This is the middle of three stacked plates in a 62 g indoor quadcopter. It spaces the stack and stops four motor sleeves from turning. Origin at its centre, underside z = 0, +y forward, mm.

- Sleeves: 11 across, at (±30, ±30), each with four lengthwise slots 1.8 wide, 90° apart, open from radius 4 to 5.5.
- Keep one slot free for leads: at 222° front right, 137° rear right, 42° rear left, 316° front left.
- Torque on each sleeve: 0.3 N m, at worst 0.5.
- Lower plate's top face: z = -4.
- Eight 2 mm pegs at (±15, ±30) and (±30, ±15), shoulders at z = 0.
- Guard legs, 8.4 wide, pass mid-side, outer faces 27.9 from centre; no sideways shift.
- Two 0.6 mm leads run below the plate from each sleeve, rising at (±13.3, ±9.3).
- Two 1.3 mm battery leads come down through the centre pad at (-8.8, -5.3), their plug, 3.6 x 5.6 in section, going first. They leave rearward below the plate at x = -5; tugs must stop here.
- Up to 53 °C; 300 a year.

The sleeves' torque decides the details. Three keys, 1.5 wide, reach into each sleeve's slots and leave the lead slot free. At 0.5 N m each key takes 34 N about 0.7 mm from its root, some 50 MPa in bending. That is close to PLA's strength, so finger tightening is the limit.

I print it in PLA, which just stands 53 °C, with the top face on the bed. Everything below then rises without support: four collars, 14 across and 4 high, set the gap to the lower plate. Each has four notches for air and leads. Under each diagonal a guide, open at one side, holds the two leads, and notches in the centre pad let them up.

Two cheeks under the rear bar stand 1.1 apart and nip the 1.3 mm battery leads. Lugs 8.7 apart hold each guard leg. The plate is 1.4 thick, with hexagonal peg holes 0.07 tight across flats.

The part in CadQuery (millimetres):

```python
"""Middle plate."""

import math
import cadquery as cq

PITCH = 60
HALF = PITCH / 2
CCW, CW = 1, -1
ROTORS = [
    ("front right", 1, 1, CCW, 135, 37),
    ("rear right", 1, -1, CW, 52, 42),
    ("rear left", -1, -1, CCW, 135, 37),
    ("front left", -1, 1, CW, 44, 41),
]
MIDDLE_T = 1.4
PLATE_GAP = 4
BAR_W = 4
RIM_IN = PITCH - BAR_W
PAD_W, PAD_L = 31, 28
DIAGONAL_W = 3
WINDOW_R = 2.2
PAD_ROOT_R = 3
BOSS_D = 14
SLEEVE_HOLE = 11.3
LOBE_D, PIN_PITCH = 5, 30
LEAD_IN = 0.3  # chamfer at every mouth
POCKET_IN = 5
POCKET_W = 7.6
POCKET_L = 14
POCKET_R = 1.5
LEAD_NOTCH_X, LEAD_NOTCH_Y, LEAD_NOTCH_W = 12.4, 9.3, 1.6  # a motor's leads slip in from the pad's side
COLLAR_NOTCH, NOTCH_ROOF = 5.6, 0.3  # four in each collar: air to the motor, and a way for its plug
GUIDE_AT, GUIDE_L, GUIDE_WAY, GUIDE_MOUTH = 12, 4, 1.6, 1  # lead guide under each diagonal, open at one side
KEY_W, KEY_IN = 1.5, 4.4  # three keys at each collar stand in the sleeve's slots and take its torque
LUG_W, LUG_L, LUG_PLAY = 1.8, 1.8, 0.15  # on every plate, each side of a leg: the guard can neither turn nor shift
NIP_T, NIP_SQUEEZE = 2.4, 0.2  # two cheeks under the rear bar nip the battery leads' insulation
PIN_D = 2
PIN_GRIP = 0.07  # each hole is a hexagon that much tighter than its peg: it holds the stack until the sleeves are tightened
LEG_W = 8.4
SLEEVE_SLOT_ANGLE = 5
BT_X = -5
POWER_LEAD_D = 1.3
PIN_PLACES = [p for a in (-PIN_PITCH / 2, PIN_PITCH / 2) for b in (-HALF, HALF) for p in ((a, b), (b, a))]
SLEEVE_PLACES = [(sx * HALF, sy * HALF) for _, sx, sy, *_ in ROTORS]
UP = (True, True, False)


def inward(sx, sy):
    """Angle of the diagonal that runs from this corner to the centre pad."""
    return math.degrees(math.atan2(-sy * (HALF - PAD_L / 2), -sx * (HALF - PAD_W / 2)))


def holder_angle(sx, sy, head):
    """The motor sleeve's turn: its hexagonal head at the given angle, and one of its slots toward the diagonal."""
    turns = [head + 60 * k for k in range(6)]
    return min(turns, key=lambda a: abs((a + SLEEVE_SLOT_ANGLE - inward(sx, sy) + 45) % 90 - 45))


def slot_angle(sx, sy, head):
    """Angle of the sleeve's slot that takes the leads."""
    return inward(sx, sy) + (holder_angle(sx, sy, head) + SLEEVE_SLOT_ANGLE - inward(sx, sy) + 45) % 90 - 45


def spot(x, y, angle=0):
    """A place on the plate, turned about the vertical."""
    return cq.Location((x, y, 0), (0, 0, 1), angle)


def placed(tool, places):
    """Copies of a body at the given places."""
    return cq.Workplane("XY").newObject([shape.moved(place) for place in places for shape in tool.vals()])


CORNERS = [spot(sx * HALF, sy * HALF, inward(sx, sy)) for _, sx, sy, *_ in ROTORS]

# rim, centre pad and diagonals
diagonal = cq.Workplane("XY").box(HALF, DIAGONAL_W, MIDDLE_T, centered=(False, True, False))
plate = (
    cq.Workplane("XY")
    .rect(PITCH + BAR_W, PITCH + BAR_W)
    .rect(RIM_IN, RIM_IN)
    .extrude(MIDDLE_T)
    .union(cq.Workplane("XY").box(PAD_W, PAD_L, MIDDLE_T, centered=UP))
    .union(placed(diagonal, CORNERS))
)
plate = (
    plate.edges("|Z")
    .filter(lambda e: PAD_W / 2 + 1 < abs(e.Center().x) < RIM_IN / 2 + 1)
    .fillet(WINDOW_R)
)
plate = (
    plate.edges("|Z")
    .filter(lambda e: abs(e.Center().x) < PAD_W / 2 + 1 and abs(e.Center().y) < PAD_L / 2 + 1)
    .fillet(PAD_ROOT_R)
)

# lobes, lugs and pockets
lug = cq.Workplane("XY").box(2 * LUG_L, LUG_W, MIDDLE_T, centered=UP).edges("|Z").fillet(LEAD_IN)
lug_y = (LEG_W + 2 * LUG_PLAY + LUG_W) / 2
lug_places = [spot(0, 0, a) * spot(RIM_IN / 2, y) for a in (0, 90, 180, 270) for y in (-lug_y, lug_y)]
pocket = cq.Workplane("XY").box(POCKET_W, POCKET_L, MIDDLE_T, centered=UP).edges("|Z").fillet(POCKET_R)
pocket_x = POCKET_IN + POCKET_W / 2
plate = (
    plate.union(cq.Workplane("XY").pushPoints(PIN_PLACES).circle(LOBE_D / 2).extrude(MIDDLE_T))
    .union(placed(lug, lug_places))
    .cut(placed(pocket, [spot(-pocket_x, 0), spot(pocket_x, 0)]))
)

# ways for the motors' leads through the pad
ways = (
    cq.Workplane("XY")
    .rarray(PAD_W, 2 * LEAD_NOTCH_Y, 2, 2)
    .slot2D(PAD_W - 2 * LEAD_NOTCH_X, LEAD_NOTCH_W)
    .extrude(MIDDLE_T)
)
plate = plate.cut(ways)

# the collars, and one cheek of each lead guide, keep the bottom plate at its distance
collars = (
    cq.Workplane("XY", origin=(0, 0, -PLATE_GAP))
    .pushPoints(SLEEVE_PLACES)
    .circle(BOSS_D / 2)
    .extrude(PLATE_GAP + MIDDLE_T)
)
guide_foot = cq.Workplane("XY", origin=(GUIDE_AT, 0, -PLATE_GAP))
guide = (
    guide_foot.box(GUIDE_L, DIAGONAL_W, PLATE_GAP, centered=UP)
    .cut(guide_foot.box(GUIDE_L, GUIDE_WAY, PLATE_GAP, centered=UP, combine=False))
    .cut(
        cq.Workplane("XY", origin=(GUIDE_AT, DIAGONAL_W / 2, -PLATE_GAP))
        .box(GUIDE_L, DIAGONAL_W, GUIDE_MOUTH, centered=UP)
    )
)
plate = plate.union(collars).union(placed(guide, CORNERS))

plate = (
    plate.faces(">Z")
    .workplane(origin=(0, 0, MIDDLE_T))
    .pushPoints(SLEEVE_PLACES)
    .cskHole(SLEEVE_HOLE, SLEEVE_HOLE + 2 * LEAD_IN, 90)
)

# the room for a peg that enters from below, with its lead-in
hex_r = (PIN_D - PIN_GRIP) / 2 / math.cos(math.pi / 6)
hexagon = [(hex_r * math.cos(k * math.pi / 3), hex_r * math.sin(k * math.pi / 3)) for k in range(6)]
hole = (
    cq.Workplane("XY")
    .polyline(hexagon)
    .close()
    .extrude(MIDDLE_T)
    .union(cq.Workplane(obj=cq.Solid.makeCone(PIN_D / 2 + LEAD_IN, PIN_D / 2 - LEAD_IN, 2 * LEAD_IN)))
)
plate = plate.cut(placed(hole, [spot(x, y) for x, y in PIN_PLACES]))

notch_foot = cq.Workplane("XY", origin=(0, 0, -PLATE_GAP))
notches = notch_foot.box(BOSS_D + 1, COLLAR_NOTCH, PLATE_GAP - NOTCH_ROOF, centered=UP).union(
    notch_foot.box(COLLAR_NOTCH, BOSS_D + 1, PLATE_GAP - NOTCH_ROOF, centered=UP, combine=False)
)
plate = plate.cut(placed(notches, CORNERS))

key = (
    cq.Workplane("XY", origin=(KEY_IN, 0, 0))
    .box(SLEEVE_HOLE / 2 + LEAD_IN - KEY_IN, KEY_W, MIDDLE_T, centered=(False, True, False))
    .faces(">Z")
    .edges("|X")
    .chamfer(LEAD_IN)
)
key_places = [
    spot(sx * HALF, sy * HALF, slot_angle(sx, sy, head) + turn)
    for _, sx, sy, _, _, head in ROTORS
    for turn in (90, 180, 270)  # none in the slot that takes the leads
]
plate = plate.union(placed(key, key_places))

cheek = (
    cq.Workplane("XY", origin=(0, 0, LEAD_IN - PLATE_GAP))
    .box(NIP_T, BAR_W - 2 * LEAD_IN, PLATE_GAP - LEAD_IN, centered=UP)
    .faces("<Z")
    .edges("|Y")
    .chamfer(LEAD_IN)
)
cheek_x = (POWER_LEAD_D - NIP_SQUEEZE + NIP_T) / 2
plate = plate.union(placed(cheek, [spot(BT_X - cheek_x, -HALF), spot(BT_X + cheek_x, -HALF)]))

result = plate
```
